Neighbouring phases in the fuse side of a 25 kV air-insulated compartment need a wall between them. Distances count from the outer face of the compartment's rear wall, heights from the cabinet's base.

- Live metal stands on both sides, at heights 290 to 955; at the two outermost of the eight places, on one side only.
- Fixing: two M6 threads in a steel ear, 52 mm from the wall, at heights 660 and 730.
- Lower edge: steadied by a 6 mm slot 313 mm from the wall, with its floor at height 68 and its top at about 92.
- A steel rail crosses under the lower edge, 314 to 425 mm from the wall, with its top at height 70.
- At six of the eight places, the next phase wall begins 596.5 mm from the rear wall, below height 715.
- At four of the eight places, a live bar crosses this plane at heights 776 to 820, with its near face 652 mm from the wall. Keep 57 mm from it.
- Ceiling at 1,157.
- Must resist tracking and flame.
- 12,000 a year.

This is a flat sheet, so the choice is the material and where its edges lie. GPO-3, a glass-polyester laminate, resists tracking and flame, and is stiff enough to stand on two bolts and a slot. At 4.76 mm it drops into the 6 mm slot with play.

The sheet runs from 37 to 591.5 mm off the wall. The inner edge is the critical one. It ends 5 mm before the next phase wall, which nearly closes the gap there, and it stays 60 mm from the live bar, just over the 57 required.

In height it goes from 72 to 1,100 mm, so it overlaps the live parts by 218 mm below and 145 mm above. A flashover over or under the sheet has a long way to go.

The lower edge stands 2 mm above the rail. The bolt holes give only 0.5 mm of play, so if the edge lay at 70, flush with the rail's top, a rail that sits higher than that would keep the bolts out. With the gap, the rail may sit up to 2.5 mm high, and the edge still reaches 20 mm into the slot.

Routing suits a plain outline in an abrasive laminate and needs no tool of its own. The corners have 12 mm radii, and two 7 mm holes, 15 mm from the edge, take the bolts.

The part in CadQuery (millimetres):

```python
"""Fuse barrier. x counts from the cabinet's middle, so the wall's outer face is x = -706.5; y is the height."""

import cadquery as cq

T_MID = 4.76
WALL_Y = 506.5
FUSE_STEP = 200
FUSE_WALL_Y = WALL_Y + FUSE_STEP
BASE_H = 70
BARRIER_FOOT = BASE_H + 2  # clears a rail that sits high, which would keep the bolts out
BARRIER_TOP = 1100
BARRIER_BOLT_IN = 52
FUSE_BARRIER_BOLTS = (660, 730)
FUSE_BARRIER_Y = 115
BARRIER_EDGE = 15
BARRIER_HOLE = 7
BARRIER_R = 12

bolt_y = BARRIER_BOLT_IN - FUSE_WALL_Y
edge = bolt_y - BARRIER_EDGE

plate = (
    cq.Workplane("XY", origin=(edge, BARRIER_FOOT, 0))
    .box(-FUSE_BARRIER_Y - edge, BARRIER_TOP - BARRIER_FOOT, T_MID, centered=(False, False, True))
    .edges("|Z")
    .fillet(BARRIER_R)
)
holes = (
    cq.Workplane("XY")
    .pushPoints([(bolt_y, h) for h in FUSE_BARRIER_BOLTS])
    .circle(BARRIER_HOLE / 2)
    .extrude(T_MID, both=True)
)

result = plate.cut(holes)
```
